- Closes the side of a robot's elbow housing; a harness enters through it and a hose is clipped to it.
- Datum: the elbow axis, with the forearm level; x forward, z up.
- Opening: x = −20 to 95; z = 122 up to 238 at the rear and 248 at the front.
- M5 threads at (−27, 113), (38, 112), (104, 114), (104, 258), (38, 252), (−27, 243).
- The lower arm sweeps past, 8 mm outside the mounting face, over everything behind x = 40 (behind x = 52 below z = 150).
- Harness gland M40 × 1.5 at (69, 176), 9 mm thread, 5 mm locknut, 46 mm across flats.
- Hose clip for an M6 thread at (92, 220).
- Welding shop; hose and harness pull as the elbow bends.
- 400 a year.

Eight millimetres to the passing arm has to hold the sheet, the screw heads and some air. A 3 mm sheet with ordinary M5 cap screws would fill it: 3 + 5 = 8. With low button heads of 2.75 mm the stack is 5.75 mm, and the arm passes with about 2 mm to spare. Gland and clip are far taller, but their places lie ahead of the sweep.

Three millimetres also suits the gland, whose 9 mm thread has to pass the sheet and a 5 mm nut. That nut lies in the opening, whose front edge is 26 mm from the gland's centre. The nut's corners reach 26.6 mm and would foul the edge by 0.6 mm, so it is held with a flat toward the front while the gland is turned tight from outside, before the cover goes on; that leaves 3 mm. The cover is laser cut from mild steel and powder coated. It spans x = −36 to 112 and z = 104 to 268, so it laps over the opening by 15 mm or more for sealant. The hole for the clip's clinch stud is drilled to 6 mm, as its grip depends on that size.

The model, in OpenSCAD:

```openscad
// Elbow cover, drawn flat: x runs forward and y up from the elbow axis; z = 0 lies on the housing, and z points outward.

$fn = 96;
eps = 0.01;

COVER_T = 3;
CLEARANCE = 5.5;  // M5

GLAND_HOLE = 40.5;
CLIP_STUD = 6;
ELBOW_COVER_OUTLINE = [[-24, 116, 12], [100, 116, 12], [100, 256, 12], [-24, 240, 12]];  // x, y, r
ELBOW_COVER_SCREWS = [[-27, 113], [38, 112], [104, 114], [104, 258], [38, 252], [-27, 243]];  // low heads, which the lower arm passes by 2 mm
ELBOW_PORT = [69, 176];  // gland and clip stand ahead of all that the lower arm sweeps; the gland's nut has a flat toward +x, to clear the opening's edge
ELBOW_CLIP = [92, 220];

// A sketch of lines and arcs that runs round circles [x, y, r].
module outline(circles) {
    hull()
        for (c = circles)
            translate([c[0], c[1]])
                circle(r = c[2]);
}

// Round holes, through the cover.
module bore(d, points) {
    for (p = points)
        translate([p[0], p[1], -eps])
            cylinder(d = d, h = COVER_T + 2 * eps);
}

difference() {
    linear_extrude(height = COVER_T)
        outline(ELBOW_COVER_OUTLINE);
    bore(CLEARANCE, ELBOW_COVER_SCREWS);
    bore(CLIP_STUD, [ELBOW_CLIP]);
    bore(GLAND_HOLE, [ELBOW_PORT]);
}
```
